Each cleaning pad of a window cleaning robot hangs on a short upright shaft. A gear turns it, and its lower end is in wet air. Measure upward from that end.

- Pad wheel, plastic: socket from 0 to 7.9 mm for an 8 mm shaft with two flats 6.4 mm apart; held by an M4 x 10 screw from below that reaches 8.3 mm in.
- Shim ring, 8 mm bore: 7.9 to 8.4 mm.
- Lower bush, 8 mm bore: 8.5 to 16.5 mm, with a 16 mm flange on top that must take any pull on the pad.
- Steel gear: 20.5 to 29.8 mm, bore 8.1 mm with flats 6.5 mm apart, put on from above.
- Upper bush, 6 mm bore: 30 to 36 mm.
- Torque 2.4 N m, both ways; tooth force about 145 N; the pad is pushed up with 34 N.
- Two a robot, 100,000 a year.

Wet air below and plain bushes above ask for a smooth shaft that doesn't rust. Stainless 303 is chosen because it also turns and taps well.

The shaft is 36 mm long. It is 7.96 mm across up to the gear's top and 5.96 mm in the upper bush, which leaves 0.04 mm of play in each.

An 11 mm collar from 16.65 to 20.5 mm does two jobs: the gear rests on it, and its underside meets the lower bush's flange when someone pulls on the pad.

Two pairs of milled flats, 6.4 mm apart, carry the torque in from the gear and out to the wheel. The lower pair runs on to 8.4 mm, just past the wheel's hub, so that the hub seats on the shaft's end and not on a step.

The weakest section is there, where the M4 thread hollows it. Taken as a 6.4 mm tube with a 4 mm hole, it sees 55 MPa of shear at 2.4 N m, well within this steel.

The model, in OpenSCAD:

```openscad
// Output shaft. Heights are measured from the window's glass, so the shaft's lower end, the brief's zero, is at z = 10.

$fn = 96;
eps = 0.01;

OUTPUT_Z = 30.5;
OUTPUT_H = 9.3;
SHAFT_Z = 10;
SHAFT_TOP_Z = 46;
SHAFT_D = 8;
SHAFT_END_D = 6;
SHAFT_PLAY = 0.04;
SHAFT_FLATS = 6.4;
SHAFT_CHAMFER = 0.4;
COLLAR_D = 11;
COLLAR_Z = 26.65;
SHAFT_THREAD = 4;
SHAFT_THREAD_L = 10;
SHAFT_DRILL_D = 3.3;
SHAFT_DRILL_L = 12.5;
SHIM_T = 0.5;
HUB_TOP_Z = 17.9;

WHEEL_FLATS_Z = HUB_TOP_Z + SHIM_T;  // the flats end above the hub, which seats on the shaft's end only

step_z = OUTPUT_Z + OUTPUT_H;

// A round boss or hole from z0 to z1.
module post(d, z0, z1) {
    translate([0, 0, z0])
        cylinder(d = d, h = z1 - z0);
}

// The turned shaft and its thinner end, with chamfered rims.
module turned_shaft() {
    r = (SHAFT_D - SHAFT_PLAY) / 2;
    end_r = (SHAFT_END_D - SHAFT_PLAY) / 2;
    c = SHAFT_CHAMFER;
    rotate_extrude()
        polygon([
            [0, SHAFT_Z],
            [r - c, SHAFT_Z],
            [r, SHAFT_Z + c],
            [r, step_z - c],
            [r - c, step_z],
            [end_r, step_z],
            [end_r, SHAFT_TOP_Z - c],
            [end_r - c, SHAFT_TOP_Z],
            [0, SHAFT_TOP_Z]
        ]);
}

// Cutter for a pair of flats from z0 to z1.
module flats(z0, z1) {
    for (s = [0, 1])
        mirror([0, s, 0])
            translate([-SHAFT_D / 2, SHAFT_FLATS / 2, z0])
                cube([SHAFT_D, 2, z1 - z0]);
}

difference() {
    union() {
        difference() {
            turned_shaft();
            flats(SHAFT_Z - eps, WHEEL_FLATS_Z);
            flats(OUTPUT_Z - eps, step_z + eps);  // starts inside the collar
        }
        post(COLLAR_D, COLLAR_Z, OUTPUT_Z);
    }
    post(SHAFT_THREAD, SHAFT_Z - eps, SHAFT_Z + SHAFT_THREAD_L);
    post(SHAFT_DRILL_D, SHAFT_Z - eps, SHAFT_Z + SHAFT_DRILL_L);
}
```
